This is the outer body round a compressed-air motor, and a robot's 41.5 mm split clamp, up to 50 mm wide, grips it. We need 400 a year.

Datum: its front face. The rear face is 59 mm behind it. At each end a neighbour screws in with a 13 mm spigot: a 38 mm pilot 6 mm long with an O-ring, a 2 mm relief, then 5 mm of M37x1.

Inside lies the motor, 31.99 mm across, reaching to 45.5 mm. The front neighbour centres its front end; you centre its rear end, from about 30 mm on, true to the front pilot, because the rotor clears its bore by only 0.04 mm. Exhaust leaves the motor on one side between 13 and 29 mm and must pass back to a notch in its rear end, on the same side, about 25 mm wide, which starts at 24 mm. It goes on through a 5.5 mm nozzle. Pressure is 2.2 bar, or 6.3 if the outlet is shut. The air is oily.

The housing has to be a clamp seat, an exhaust duct and a locating bore at once. I turn it from stainless 303 tube. The outside, front pilot and motor seat come from one chucking, so the seat is true to the pilot.

The duct is simply a wider bore, 35 mm, which leaves 1.5 mm round the motor. Over the notch's width alone that is 25 × 1.5 = 37.5 mm², against 24 mm² in the nozzle, so the duct doesn't choke the motor. The wall there is 3.25 mm, and 1.75 mm at the pilots; with the outlet shut, 0.63 × 19 / 1.75 gives only 6.8 MPa.

At 30 mm the bore has narrowed to 32 mm and stays so to 44 mm, which centres the rear of the motor. Each mouth opens with a 20 degree cone, 1.3 mm long, that leads the O-ring in uncut. The threads end in reliefs 2 mm wide. A fine line is turned outside at 34 mm.

CAD program (CadQuery, mm):

```python
"""Motor housing. The clamp seat. Its wide bore is the exhaust jacket, and its narrow one centres the rear of the motor."""

from math import radians, tan
import cadquery as cq

LEAD_IN = 0.5
PITCH = 1  # all metric threads
RELIEF_W, RELIEF_OVER = 2, 0.2  # behind threads
BODY_D = 41.5  # the seat for the robot's clamp
HOUSING_X = 99
CAP_X = 158
LINE_X, LINE_W, LINE_DEPTH = 133, 0.4, 0.25  # a fine turned groove
SEAM = 0.4
JOINT_D = 37
JOINT_THREAD_L = 5
PILOT_D, SEALED_PILOT_L = 38, 6
SEAL_LEAD_L, SEAL_LEAD_ANGLE = 1.3, 20  # the lead-in for an O-ring, to ISO 3601-2
CARTRIDGE_D = 32
JACKET_D, JACKET_END_X = 35, 129
SEALED_SPIGOT_L = SEALED_PILOT_L + RELIEF_W + JOINT_THREAD_L


def seal_lead(d, mouth, way):
    """The cone that leads an O-ring into the bore d."""
    return [(d / 2 + SEAL_LEAD_L * tan(radians(SEAL_LEAD_ANGLE)), mouth), (d / 2, mouth + way * SEAL_LEAD_L)]


def socket(mouth, way):
    """The female half of a body joint, from its mouth to the start of the thread."""
    return [
        *seal_lead(PILOT_D, mouth, way),
        (PILOT_D / 2, mouth + way * (SEALED_PILOT_L + PITCH)),
        (JOINT_D / 2, mouth + way * (SEALED_PILOT_L + PITCH + LEAD_IN)),
    ][::way]


HOUSING_L = CAP_X - HOUSING_X
SOCKET_DEPTH = SEALED_SPIGOT_L + RELIEF_W
JACKET_END = JACKET_END_X - HOUSING_X
HOUSING_IN = [
    (0, 0),
    *socket(0, 1),
    (JOINT_D / 2, SOCKET_DEPTH),
    (JACKET_D / 2, SOCKET_DEPTH),
    (JACKET_D / 2, JACKET_END - 1.5),
    (CARTRIDGE_D / 2, JACKET_END),
    (CARTRIDGE_D / 2, HOUSING_L - SOCKET_DEPTH - LEAD_IN),
    (CARTRIDGE_D / 2 + LEAD_IN, HOUSING_L - SOCKET_DEPTH),
    (JOINT_D / 2, HOUSING_L - SOCKET_DEPTH),
    *socket(HOUSING_L, -1),
    (0, HOUSING_L),
]

housing = cq.Workplane("XY").circle(BODY_D / 2).extrude(HOUSING_L).edges("%CIRCLE").chamfer(SEAM)

bore = cq.Workplane("XZ").polyline(HOUSING_IN).close().revolve(360, (0, 0, 0), (0, 1, 0))
housing = housing.cut(bore)

for z in (SOCKET_DEPTH - RELIEF_W, HOUSING_L - SOCKET_DEPTH):
    relief = cq.Workplane("XY", origin=(0, 0, z)).circle((JOINT_D + RELIEF_OVER) / 2).extrude(RELIEF_W)
    housing = housing.cut(relief)

line = (
    cq.Workplane("XY", origin=(0, 0, LINE_X - HOUSING_X - LINE_W / 2))
    .circle(BODY_D / 2 + 1)
    .circle(BODY_D / 2 - LINE_DEPTH)
    .extrude(LINE_W)
)
housing = housing.cut(line)

result = housing
```
